A two-blade folding propeller holds each blade root between a hub below and this part above. Heights are measured from this part's underside.
- Each blade turns on an upright steel sleeve, 9.97 mm in diameter. The two stand 80 mm apart.
- A blade pulls outward with 4 kN at full speed. Hub and this part share that equally, and the two blades pull in opposite directions.
- A washer 30 mm across lies under it at each sleeve.
- On top, each sleeve carries a 16 mm shim and two disc springs of 20 mm, 2.54 mm high together. They press down with 630 N from a flange at height 6.24.
- Out in the weather, spinning at up to 3,300 rpm, so it must be balanced and light.
- 480 a year.

The two blades pull against each other, so the part is a tie between two holes, carrying 2 kN. I mill it from 7075 as a bar with round ends, 106 mm long, 26 mm wide and 5.7 mm thick. It is the same about its centre, which keeps it balanced.

The holes are 10 mm, a close fit on the sleeves. The springs need their seat at 6.24 − 2.54 = 3.7 mm. I therefore sink a channel 21 mm wide and 2 mm deep into the top, which clears the springs by 0.5 mm a side. The sleeves keep the springs in line, by their 10.2 mm bores. The rims left on both sides stiffen the bar.

At a sleeve, bearing pressure is 2,000 / (10 × 3.7) = 54 MPa. Beside the hole about 69 mm² remains, which gives 29 MPa.

The middle 40 mm is relieved by 1.5 mm from below. About 67 mm² is left there, so the mean stress stays near 30 MPa, and some bending adds to it.

The part in CadQuery (millimetres):

```python
"""Hub strap."""

import cadquery as cq

BLADE_R = 40
HUB_W = 30
HUB_STRAP_T = 5.7
STRAP_RECESS = (21, 2)
STRAP_RELIEF = (40, 1.5)
PIVOT_D = 10

strap = (
    cq.Workplane("XY")
    .slot2D(2 * BLADE_R + HUB_W - 4, HUB_W - 4)
    .pushPoints([(-BLADE_R, 0), (BLADE_R, 0)])
    .circle(PIVOT_D / 2)
    .extrude(HUB_STRAP_T)
)

recess = (
    cq.Workplane("XY", origin=(0, 0, HUB_STRAP_T))
    .slot2D(2 * BLADE_R + STRAP_RECESS[0], STRAP_RECESS[0])
    .extrude(-STRAP_RECESS[1])
)

relief = cq.Workplane("XY").box(
    STRAP_RELIEF[0], HUB_W, STRAP_RELIEF[1], centered=(True, True, False)
)

result = strap.cut(recess).cut(relief)
```
